At the end of a hollow plastic arm, thin tubing drips into test tubes. Design the fitting that holds this tubing upright. Heights are from the arm's underside, in mm.
- Tubing: 1.8 across, pushed right through and out below.
- It is gripped by an M6 nut, screwed in by hand from above. The nut's plain nose, 4.6 across, ends at z 19.7 and squeezes an O-ring of 1.8 × 1.5 on the tubing. Its thread begins at z 24.
- The arm's roof, top at z 38, has a hole of 9 down to z 32, then 8.2 down to z 24.
- The arm's floor, z 0 to 2, has a hole of 6.3.
- A moving lever comes as near as 5.4 to the axis, below z 16.5.
- The nut's turning and push must not loosen the fitting.
- Splashes of buffer, dilute acid and alcohol. 2,500 a year.

The nut sets the inside. The M6 thread runs 16 mm down from the top, then a plain 5 mm bore ends in a floor at z 18.5, on which the nut squeezes the O-ring against the tubing. Below that, a 2.5 mm bore guides the tubing down to the arm's underside.

The outside follows the arm. A head 9.08 mm across is pressed into the 9 mm hole; its knurl resists the nut's turning, and its shoulder rests on the step at z 32, which takes the push. The body is 8 mm across, leaving 1 mm of wall outside the thread. From z 16.5 down it narrows to 6 mm, which passes the floor's hole and stays 2.4 mm clear of the lever.

All of it is round about one axis, so it is turned from acetal rod. Acetal cuts cleanly and stands buffers and alcohol. Strong acid would attack it, and dilute acid does so slowly. The liquid normally stays inside the tubing, but splashes of acid must be rinsed off soon.

CAD program (FreeCAD, mm):

```python
"""Tubing holder. Its knurled head is pressed into the arm's roof."""

import FreeCAD as App
import Part
from FreeCAD import Vector

ARM_HEIGHT = 38
HOLDER_D = 9
HOLDER_HEAD = 6
HOLDER_BODY_D = 8
HOLDER_NOSE_D = 6
PORT_Z = 18.5


def half_section(points):
    """The section of a round piece, from (radius, z) corners."""
    ring = [Vector(r, 0, z) for r, z in points]
    return Part.Face(Part.makePolygon(ring + ring[:1]))


TAP_DRILL = {3: 2.5, 4: 3.3, 5: 4.2, 6: 5}
HOLDER_STEP_Z, HOLDER_SEAT_Z = PORT_Z - 2, ARM_HEIGHT - HOLDER_HEAD
HOLDER_OUTSIDE = [(HOLDER_NOSE_D / 2 - 0.5, 0), (HOLDER_NOSE_D / 2, 0.5), (HOLDER_NOSE_D / 2, HOLDER_STEP_Z), (HOLDER_BODY_D / 2 - 0.4, HOLDER_STEP_Z), (HOLDER_BODY_D / 2, HOLDER_STEP_Z + 0.4),
                  (HOLDER_BODY_D / 2, HOLDER_SEAT_Z), (HOLDER_D / 2 - 0.16, HOLDER_SEAT_Z), (HOLDER_D / 2 + 0.04, HOLDER_SEAT_Z + 0.4), (HOLDER_D / 2 + 0.04, ARM_HEIGHT)]
PORT_THREAD = 16
HOLDER_BORE = 2.5

thread_end = ARM_HEIGHT - PORT_THREAD
port = [(3, ARM_HEIGHT), (3, thread_end), (TAP_DRILL[6] / 2, thread_end), (TAP_DRILL[6] / 2, PORT_Z), (HOLDER_BORE / 2, PORT_Z), (HOLDER_BORE / 2, 0)]
holder = half_section(HOLDER_OUTSIDE + port).revolve(Vector(0, 0, 0), Vector(0, 0, 1), 360)

result = holder
Part.show(result)
```
